- Closes the underside of a delivery robot's cabinet, above a slit through which a lidar scans. It catches spilt drinks.
- Heights from the floor; plan from the robot's centre.
- The lidar's top is at 246. The cabinet's floor has its underside at 280, with M4 studs down to 270 at (±130,−150), (±130,0) and (±130,160).
- Cabinet walls start at 274.5, outline 414 x 484, corners R67; their lips reach 5 mm down inside.
- 20 mm posts pass at (±180,±118), a cable bundle of up to 22 mm at (0,20).
- Three distance sensors, 48 x 18 mm and 14 deep, look out of the +y face at x 0 and ±146, centred at 260; the outer two are turned 7 degrees outward.
- Visible, white. 3,000 a year.

A shallow tray does both jobs: its rim continues the cabinet's outline and its floor catches the spill. It is moulded in ABS with 3 mm walls, from 248 to 274 mm, which leaves 2 mm over the lidar.

The studs end well above the tray's floor, so six hollow wells rise to meet the cabinet at 280. The nuts sit up inside them and nothing hangs into the scan. Each well's slot is 6.5 x 4.8 mm and points at the tray's middle, the direction in which a moulding this size shrinks. A bare M4 nut, 7 mm across flats, would overlap the slot by only 1.1 mm a side and sink into the ABS. Each nut therefore goes on over an M4 washer of 9 mm, which overlaps the slot by 2.1 mm a side. The well, 12.5 mm wide at its top, has room for that, and the stud reaches 7 mm into it, enough for the 0.8 mm washer and a lock nut 5 mm high.

Posts and cables need holes in the floor, so each has an upstand 6 mm high to hold liquid back. The sensor windows begin at floor level, and there the sealant round the sensors has to do that. The side walls lean 1 degree for the mould, and the three windows take a slide.

CAD program (FreeCAD, mm):

```python
"""Collar. The tray over the lidar slit."""

import math
import FreeCAD as App
import Part
from FreeCAD import Vector

CX, CY = 140, 175
R_CABINET = 67
WALL = 3
TAPE = 0.1
COVE = WALL / 2
FACE_Y = CY + R_CABINET
COLLAR_Z = 248
COLLAR_TOP = 274
SHEET = 2
FLOOR_TOP = 282
FLOOR_Z = FLOOR_TOP - SHEET
SONAR = (48, 18, 14)
COLLAR_SONAR_X = 146
COLLAR_WELLS, WELL_D, WELL_SLOT = [(x, y) for x in (-130, 130) for y in (-150, 0, 160)], 13.5, (6.5, 4.8)
RISER = (0, 20)
TRUNK_D = 24
UPSTAND = 6
POST_X = 180
POST_Y = 118
POST_D = 20
SIDES = (-1, 1)
UP = Vector(0, 0, 1)


def grid(width, length, x=0, y=0):
    """The four corners of a hole pattern."""
    return [(x + i * width / 2, y + j * length / 2) for i in SIDES for j in SIDES]


def oblong(width, height, radius):
    """Rounded rectangle around the origin."""
    x, y = width / 2 - radius, height / 2 - radius
    return Part.Wire([
        Part.makeCircle(radius, Vector(x, y, 0), UP, 0, 90),
        Part.makeLine(Vector(x, y + radius, 0), Vector(-x, y + radius, 0)),
        Part.makeCircle(radius, Vector(-x, y, 0), UP, 90, 180),
        Part.makeLine(Vector(-x - radius, y, 0), Vector(-x - radius, -y, 0)),
        Part.makeCircle(radius, Vector(-x, -y, 0), UP, 180, 270),
        Part.makeLine(Vector(-x, -y - radius, 0), Vector(x, -y - radius, 0)),
        Part.makeCircle(radius, Vector(x, -y, 0), UP, 270, 360),
        Part.makeLine(Vector(x + radius, -y, 0), Vector(x + radius, y, 0)),
    ])


def slot(length, width, depth):
    """Slot along x, up from the origin."""
    x, r = (length - width) / 2, width / 2
    wire = Part.Wire([
        Part.makeCircle(r, Vector(x, 0, 0), UP, -90, 90),
        Part.makeLine(Vector(x, r, 0), Vector(-x, r, 0)),
        Part.makeCircle(r, Vector(-x, 0, 0), UP, 90, 270),
        Part.makeLine(Vector(-x, -r, 0), Vector(x, -r, 0)),
    ])
    return Part.Face(wire).extrude(Vector(0, 0, depth))


def plan(radius, z):
    """The robot's rounded outline with that corner radius."""
    return oblong(2 * (CX + radius), 2 * (CY + radius), radius).translated(Vector(0, 0, z))


def draft(height, taper=1):
    return height * math.tan(math.radians(taper))


def block(radius, height):
    """The outline down from the collar's top, narrower toward the bottom."""
    return Part.makeLoft([plan(radius, COLLAR_TOP), plan(radius - draft(height), COLLAR_TOP - height)], True, True)


def cones(diameter, centres, z, height, taper=1):
    r = diameter / 2
    return [Part.makeCone(r, r - draft(height, taper), height, Vector(x, y, z)) for x, y in centres]


def drill(diameter, centres, z, depth):
    """Holes into the material below z."""
    return [Part.makeCylinder(diameter / 2, depth, Vector(x, y, z - depth)) for x, y in centres]


def collar_sonar_windows():
    """Cutters from outside the sensor face inward."""
    z = COLLAR_Z + WALL + SONAR[1] / 2 + TAPE
    windows = []
    for x in (-COLLAR_SONAR_X, 0, COLLAR_SONAR_X):
        wire = oblong(SONAR[0] + (2 if x else 2 * TAPE), SONAR[1] + 2 * TAPE, 6)
        window = Part.Face(wire).extrude(Vector(0, 0, 19))
        window.Placement = App.Placement(Vector(x, FACE_Y + 5, z), App.Rotation(Vector(1, 0, 0), 90))
        windows.append(window)
    return windows


height, floor = COLLAR_TOP - COLLAR_Z, COLLAR_Z + WALL
ways = ((POST_D + 1, grid(2 * POST_X, 2 * POST_Y)), (TRUNK_D, [RISER]))

collar = block(R_CABINET, height)
collar = collar.makeFillet(2, [e for e in collar.Edges if abs(e.CenterOfMass.z - COLLAR_Z) < 0.1])
collar = collar.cut(block(R_CABINET - WALL, height - WALL))

# Wells up to the studs of the cabinet's floor, and ways for posts and trunk, whose upstands keep spills in the tray
collar = collar.multiFuse(cones(WELL_D + 5, COLLAR_WELLS, floor, FLOOR_Z - floor)).removeSplitter()
for well in cones(WELL_D, COLLAR_WELLS, COLLAR_Z, FLOOR_Z - WALL - COLLAR_Z):
    collar = collar.cut(well)
for x, y in COLLAR_WELLS:  # slots that point at the middle, toward which the tray shrinks; a 9 mm washer under each nut spans them
    cutter = slot(*WELL_SLOT, WALL)
    cutter.Placement = App.Placement(Vector(x, y, FLOOR_Z - WALL), App.Rotation(UP, math.degrees(math.atan2(y, x))))
    collar = collar.cut(cutter)
for diameter, centres in ways:
    collar = collar.multiFuse(cones(diameter + 4, centres, floor, UPSTAND))
collar = collar.removeSplitter()
collar = collar.makeFillet(COVE, [e for e in collar.Edges if abs(e.CenterOfMass.z - floor) < 0.1])
for diameter, centres in ways:
    for way in cones(diameter, centres, floor, UPSTAND, -1) + drill(diameter, centres, floor, WALL):
        collar = collar.cut(way)
for window in collar_sonar_windows():
    collar = collar.cut(window)

result = collar.removeSplitter()
Part.show(result)
```
